Each finger of a robot gripper has a driven bar and, beside it, a free link that keeps the fingertip parallel. Design the free link.

- Lower pivot: on the gripper's head, 30 mm thick, which with its palm plate rises 27 mm above the pivot. The middle 21 mm of the head's thickness is hollow, so no pin can run right through.
- Upper pivot: 100 mm from the lower, on the fingertip's tongue, 10 mm thick. The fingertip is 24 mm wide, and the link shouldn't stand out beside it.
- Pins of 5 mm turn in head and tongue, and are held in the link.
- The link swings through 44° and is pulled with up to 600 N.
- It works in coolant mist. Yearly need: 50.

The link has to straddle a wide head and a narrow tongue, so it has a fork at each end and changes width between. It is milled from 6061-T6 and anodised.

At the head the link is 39 mm wide with a 30.6 mm gap, 0.3 mm clear on each side. The gap runs 44 mm up, well past the head's 27 mm. Each 4.2 mm cheek holds its own short pin, so the hollow stays free. From 48 to 76 mm the sides taper to 24 mm, flush with the fingertip. The upper fork is 10.6 mm wide between 6.7 mm cheeks.

Seen from the side it is a plain bar, 11 mm deep with round ends. The lower cheeks are the weak place: 300 N on 4.2 x 6 mm beside the hole gives 12 MPa. The pull also bends them, as each pin, 8 mm long, bears 3.5 mm deep in the head, about 4.2 mm from the middle of its cheek. That is 1250 N mm on 17.7 mm³, or 70 MPa more. The sum of 82 MPa is a third of the 240 MPa at which 6061-T6 yields.

Both pin holes are 4.98 mm for a press fit and are drilled and reamed in one clamping, which keeps them parallel. A drill alone would cut them too wide to hold the pins. Rounded inner corners suit an end mill.

CAD program (build123d, mm):

```python
"""Inner link. Straddles the head at z = 0 and the fingertip at its far end."""

from build123d import *

PRESS = 0.02
HEAD_T = 30
LINK_L = 100
LINK_R = 5.5
PIN_D = 5
FORK = 10.6
INNER_W = 39
TIP_W = 24
CUT = Mode.SUBTRACT
SIDES = (-1, 1)


def holes(d, points):
    with Locations(*points):
        Circle(d / 2, mode=CUT)


TIGHT = PIN_D - PRESS
INNER_FORKS = (44, LINK_L - 24)

with BuildPart() as link:
    with BuildSketch(Plane.XZ):
        with Locations((0, LINK_L / 2)):
            SlotCenterToCenter(LINK_L, 2 * LINK_R, rotation=90)
        holes(TIGHT, [(0, 0), (0, LINK_L)])
    extrude(amount=INNER_W / 2, both=True)
    with BuildSketch(Plane.YZ):
        with Locations((0, INNER_FORKS[0] - 40)):
            RectangleRounded(HEAD_T + 0.6, 80, 5.2)
        with Locations((0, INNER_FORKS[1] + 20)):
            SlotOverall(40, FORK, rotation=90)
        for s in SIDES:
            Polygon((s * INNER_W / 2, INNER_FORKS[0] + 4), (s * TIP_W / 2, INNER_FORKS[1]), (s * TIP_W / 2, 2 * LINK_L), (s * INNER_W / 2, 2 * LINK_L), align=None)
    extrude(amount=LINK_R + 1, both=True, mode=CUT)

result = link.part
```
